- What it does: carries a hand-crank head and slides in a fixed sleeve to set its height.
- Datum: the pull pin's axis, with the tube at its lowest setting.
- Head: its floor plate rests on the tube's top, 148 mm above the datum.
- Collar: Ø50.5 bore, from 14 mm below to 39 mm above.
- Pull pin: Ø8, from the back. Four settings, 35 mm apart, going up.
- Stop screw: M5, from the front, 36 mm below, with its tip 23 mm from the tube's axis. It prevents turning and must stop the tube just past the top setting.
- Guide ring: snaps on the foot with catches left and right, 4.6 mm above the tube's end, and adds 2.5 mm below it. A fixed stop face lies 160 mm below the datum.
- A cable coil of Ø35 lies inside.
- Load: 98 N crosswise, 425 mm above the pin at the top setting.
- 3,000 a year.

A Ø50 × 2 tube in S235 runs in the collar with 0.5 mm of play and leaves a Ø46 bore for the cable coil. It is sawn to 304 mm. At the lowest setting the guide ring then stands 1.5 mm off the stop face, so the pin always finds its last hole. At the top setting 90 mm of tube still lies below the collar's mouth to resist tilting.

Four 8.2 mm holes take the pin. On the opposite side a milled slot, 5.4 mm wide and 114 mm long, runs over the stop screw. It keeps the tube from turning, and its lower end stops the tube 1.5 mm past the top setting. Two 5 mm holes near the foot take the ring's catches.

Bending at the collar's mouth is 98 × 386 = 38 N m. With a pin hole and the slot both taken out of the section, that is about 13 MPa.

The model, in OpenSCAD:

```openscad
// Sliding tube. z runs up the tube from 232 below the pull pin's axis, and y toward the back.
// It is drawn at its third setting, 70 above the lowest.

$fn = 96;

FRAME_WALL = 2;
SLIDER = 50;
SLIDER_START = 146;
SLIDER_END = 450;
PIN_AT = 232;
PIN = 8;
PIN_PITCH = 35;
DRAW_IN = 2 * PIN_PITCH;
DRAW_OUT = PIN_PITCH;
OVERTRAVEL = 1.5;  // past the end holes, so that the pin always finds them
STOP_AT = 196;
STOP_SLOT = 5.4;
NUB_AT = 6.5;
NUB_HOLE = 5;
// from the stop screw
SLOT_FROM = 0.2 - DRAW_OUT - OVERTRAVEL;
SLOT_TO = DRAW_IN + OVERTRAVEL + 0.8;

PIN_HOLES = [for (k = [-1:2]) PIN_AT + k * PIN_PITCH];

difference() {
    translate([0, 0, SLIDER_START])
        linear_extrude(SLIDER_END - SLIDER_START)
            difference() {
                circle(d = SLIDER);
                circle(r = SLIDER / 2 - FRAME_WALL);
            }

    for (z = PIN_HOLES)
        translate([0, 0, z])
            rotate([-90, 0, 0])
                cylinder(d = PIN + 0.2, h = SLIDER);

    // for the guide
    translate([0, 0, SLIDER_START + NUB_AT])
        rotate([0, 90, 0])
            cylinder(d = NUB_HOLE, h = 2 * SLIDER, center = true);

    // the stop screw runs here
    rotate([90, 0, 0])
        linear_extrude(SLIDER)
            hull()
                for (z = [SLOT_FROM, SLOT_TO])
                    translate([0, STOP_AT + z])
                        circle(d = STOP_SLOT);
}
```
